- Joins a robot's elbow to its wrist. 1,000 a year, indoors, IP54.
- Datum: the elbow axis is z; z = 0 is the face of the elbow's housing, which the forearm must not cross. The wrist axis is parallel, at x = 395 mm.
- Elbow flange: spigot Ø87.98, z = −0.5 to −13.5, shoulder at −0.5. It has twenty M4 radial threads at z = −7, the first 9° from x; a Ø3 key pin toward +x at −5.5, standing out 2; and cone seats at ±90°, z = −5.1.
- A rubber band, 10 wide and Ø114 outside, grips Ø97 over those screws.
- Wrist housing: socket Ø56 H7, 12.5 deep, facing the elbow, its mouth at x = 346 and its axis at z = −70.5. It has eight Ø3.4 holes 5 mm from the mouth, the first 22.5° from +z; two M3 cone-point screws 4 mm from the mouth, toward ±y; and a key slot toward +z.
- Six bus wires pass inside.
- A Ø2 zero mark toward +y, at z = −13.7, pairs with one in the elbow's housing: a two-pin gauge drops into both when the joint stands at −90°, and its zero is set from there.
- Worst load: a 200 Nm stop about the elbow axis.

The two ends stand at right angles and 70 mm apart in height, and wires must pass inside. A hollow, bent casting does this in one piece. I sand cast it in A356 round one core and machine only the ends.

The outside shrinks from Ø114 at the elbow to Ø79, in round sections that fan about a throat of 20.5 mm radius. The wall is 4 mm. In a 200 Nm stop the tube sees at most 200,000 / 16,800 = 12 MPa.

The elbow end is a socket of Ø88 with a 4.5 mm wall. Twenty radial cap screws on small flats clamp it to the flange, after two cone-point screws have drawn it against the shoulder. A slot takes the key pin, and a groove takes the band.

The wrist end closes with a 5.5 mm wall and a spigot of Ø55.98. Its Ø44 bore lets the wires through and leaves 6 mm for the M3 threads.

The model, in FreeCAD:

```python
"""Forearm."""

import math
import FreeCAD as App
import Part
from FreeCAD import Vector

FOREARM = 395
WRIST_STEP = 102
SHOULDER_STEP = 140  # along the elbow axis, from the upper arm's axis to that of the forearm's tube
GAP = 0.5  # running gap between two links
LEAD_IN = 0.4
CLEAR = {2: 2.4, 2.5: 2.9, 3: 3.4, 4: 4.5, 5: 5.5, 6: 6.6, 8: 9}
LINK_FIT = 0.02
HEAD_FLAT = 0.5
DRAW_ANGLES, DRAW_SINK, DRAW_OFF = (90, 270), 5, 0.4  # a link's draw screws; their cone seats lie this much nearer the shoulder
SEAT_RUNOUT = 0.7  # a seat is this much wider than its band, which lies against the shoulder, clear of the next link
KEY_D, KEY_LEN, KEY_OUT = 3, 6, 2  # the pin that clocks a spigot in its socket
MARK_D, MARK_DEPTH, MARK_IN = 2, 1, 2.5  # a zero mark, and how far it lies from its link's edge
JOINT_SIZES = dict(
    front=(69.5, 52.5),
    band_d=(114, 79), band_w=(10, 8), band_t=(8.5, 8),
    spigot_d=(88, 56), spigot_len=(13, 8.5), socket_len=(15.5, 12), link_n=(20, 8), link_m=(4, 3), link_screw=(10, 8), link_in=(6.5, 5),
)


class JointSizes:
    """One module's sizes, with the heights of its stack."""

    def __init__(self, column):
        for name, pair in JOINT_SIZES.items():
            setattr(self, name, pair[column])
        self.seat_d = self.band_d - 2 * self.band_t
        self.socket_t = (self.seat_d - self.spigot_d) / 2
        self.band_z = -GAP - SEAT_RUNOUT - self.band_w
        self.link_z, self.key_z = -GAP - self.link_in, -GAP - self.band_w / 2
        self.link_grip = self.socket_t - HEAD_FLAT
        self.nose_z = -GAP - self.spigot_len


LARGE, SMALL = JointSizes(0), JointSizes(1)
FOREARM_D = 79
FOREARM_WALL, FOREARM_NECK = 4, 44
FOREARM_Z = LARGE.front - SHOULDER_STEP  # the tube's axis, from the elbow housing's end
ABOVE = 0.2  # how far a hole's cutter stands out of the work


def revolved(profile):
    """Solid of a half section, given as (diameter, z) points."""
    points = [Vector(d / 2, 0, z) for d, z in profile]
    face = Part.Face(Part.makePolygon(points + points[:1]))
    return face.revolve(Vector(0, 0, 0), Vector(0, 0, 1), 360)


def spaced(count, start=0):
    return [start + k * 360 / count for k in range(count)]


def radial(d, angles, z):
    """Places round a wall; each looks outward."""
    outward = App.Placement(Vector(d / 2, 0, z), App.Rotation(Vector(0, 1, 0), 90))
    return [App.Placement(Vector(0, 0, 0), App.Rotation(Vector(0, 0, 1), a)) * outward for a in angles]


def holes(bit, places, frame=App.Placement()):
    """Like holes. Each place lies on the surface and looks out of the work."""
    return [bit.transformed((frame * place).toMatrix()) for place in places]


def through(d, depth):
    return Part.makeCylinder(d / 2, depth + ABOVE, Vector(0, 0, -depth))


def link_places(j, d):
    return radial(d, spaced(j.link_n, 180 / j.link_n), j.link_z)


def socket_holes(j):
    link_screws = holes(through(CLEAR[j.link_m], j.socket_t + 1), link_places(j, j.seat_d))
    draw_screws = holes(through(j.link_m, j.socket_t + 1), radial(j.seat_d, DRAW_ANGLES, j.key_z))
    return link_screws + draw_screws


def spigot_holes(j, frame):
    thread = j.link_screw - j.link_grip + 1.2
    link_screws = holes(through(j.link_m, thread), link_places(j, j.spigot_d), frame)
    key_pin = holes(through(KEY_D, KEY_LEN - KEY_OUT + 3), radial(j.spigot_d, [0], j.key_z), frame)
    d, drilled = 2, 2.6
    seat = revolved([(0, ABOVE), (DRAW_SINK + 2 * ABOVE, ABOVE), (d, (d - DRAW_SINK) / 2),
                     (d, -drilled), (0, -drilled - 0.3 * d)])
    cone_seats = holes(seat, radial(j.spigot_d, DRAW_ANGLES, j.key_z + DRAW_OFF), frame)
    return link_screws + key_pin + cone_seats


def key_slot_depth(j):
    return j.band_w / 2 + KEY_D / 2 + 0.5


def zero_mark(d, angle, z):
    drill, drilled = MARK_D - 0.2, MARK_DEPTH + 0.6
    bit = revolved([(0, ABOVE), (MARK_D, ABOVE), (MARK_D, -MARK_DEPTH), (drill, -MARK_DEPTH),
                    (drill, -drilled), (0, -drilled - 0.3 * drill)])
    return holes(bit, radial(d, [angle], z))


def cut_socket(arm, j):
    """Seat of the band, lead-in of the bore, flats for the screws and the key's slot."""
    base = Vector(0, 0, j.band_z)
    corner_r = (j.seat_d / 2 - HEAD_FLAT) / math.cos(math.pi / j.link_n)
    corners = [Vector(corner_r * math.cos(math.radians(a)), corner_r * math.sin(math.radians(a)), j.band_z)
               for a in spaced(j.link_n)]
    flats = Part.Face(Part.makePolygon(corners + corners[:1])).extrude(Vector(0, 0, -j.band_z))
    core = Part.makeCylinder(j.seat_d / 2, -j.band_z, base).common(flats)
    seat = Part.makeCylinder(j.band_d / 2 + 5, -j.band_z, base).cut(core)

    lead_in = Part.makeCone(j.spigot_d / 2 - 1, j.spigot_d / 2 + 1, 2, Vector(0, 0, -GAP - 1.5))

    width, depth = KEY_D + 0.1, key_slot_depth(j)
    key_slot = Part.makeBox(2 * j.socket_t + 1, width, depth + GAP,
                            Vector(j.spigot_d / 2 - j.socket_t, -width / 2, -GAP - depth))
    return arm.cut(seat).cut(lead_in).cut(key_slot)


# the wrist's end of the tube; z points back toward the elbow
WRIST_END = App.Placement(Vector(FOREARM - WRIST_STEP + SMALL.front, 0, FOREARM_Z), App.Rotation(Vector(0, 1, 0), 270))
BEND_Z = -GAP - LARGE.band_w
THROAT_R = BEND_Z - FOREARM_Z - FOREARM_D / 2
BEND_X = LARGE.band_d / 2 + THROAT_R
STRAIGHT = WRIST_END.Base.x - BEND_X


def elbow_sections(wall=0):
    """Circles that fan round the elbow's throat and shrink from the joint's diameter to the tube's."""
    sections = []
    for angle in range(0, 91, 15):
        d = FOREARM_D + (LARGE.band_d - FOREARM_D) * math.cos(math.radians(angle)) ** 2
        section = Part.Wire([Part.makeCircle(d / 2 - wall)])
        bend = App.Placement(Vector(BEND_X, 0, BEND_Z), App.Rotation(Vector(0, 1, 0), -angle))
        section.Placement = bend * App.Placement(Vector(-THROAT_R - d / 2, 0, 0), App.Rotation())
        sections.append(section)
    return sections


def forearm_outside():
    spigot_d, sections = SMALL.spigot_d - LINK_FIT, elbow_sections()
    elbow = Part.makeLoft(sections, True, False, False, 8)
    band = Part.Face(sections[0]).extrude(Vector(0, 0, LARGE.band_w))
    tube = Part.Face(sections[-1]).extrude(Vector(STRAIGHT + GAP, 0, 0))
    spigot = revolved([(0, SMALL.nose_z), (spigot_d - 2 * LEAD_IN, SMALL.nose_z), (spigot_d, SMALL.nose_z + LEAD_IN),
                       (spigot_d, -GAP), (0, -GAP)])
    spigot = spigot.transformed(WRIST_END.toMatrix())
    return elbow.fuse(band).fuse(tube).fuse(spigot).removeSplitter()


def forearm_room():
    sections = elbow_sections(FOREARM_WALL)
    elbow = Part.makeLoft(sections, True, False, False, 8)
    tube = Part.Face(sections[-1]).extrude(Vector(STRAIGHT - 5, 0, 0))
    top = Part.makeBox(200, 200, 50, Vector(-100, -100, -GAP - LARGE.socket_len))
    depth = LARGE.socket_len + 2
    socket = Part.makeCylinder(LARGE.spigot_d / 2, depth, Vector(0, 0, -depth))
    neck = Part.makeCylinder(FOREARM_NECK / 2, -2 * SMALL.nose_z,
                             WRIST_END.Base + Vector(SMALL.nose_z, 0, 0), Vector(1, 0, 0))
    return elbow.fuse(tube).cut(top).fuse(socket).fuse(neck).removeSplitter()


def forearm_holes():
    return socket_holes(LARGE) + spigot_holes(SMALL, WRIST_END) + zero_mark(LARGE.band_d, 90, LARGE.band_z - MARK_IN)


arm = forearm_outside().cut(forearm_room())
arm = cut_socket(arm, LARGE)
for hole in forearm_holes():
    arm = arm.cut(hole)

result = arm.removeSplitter()
Part.show(result)
```
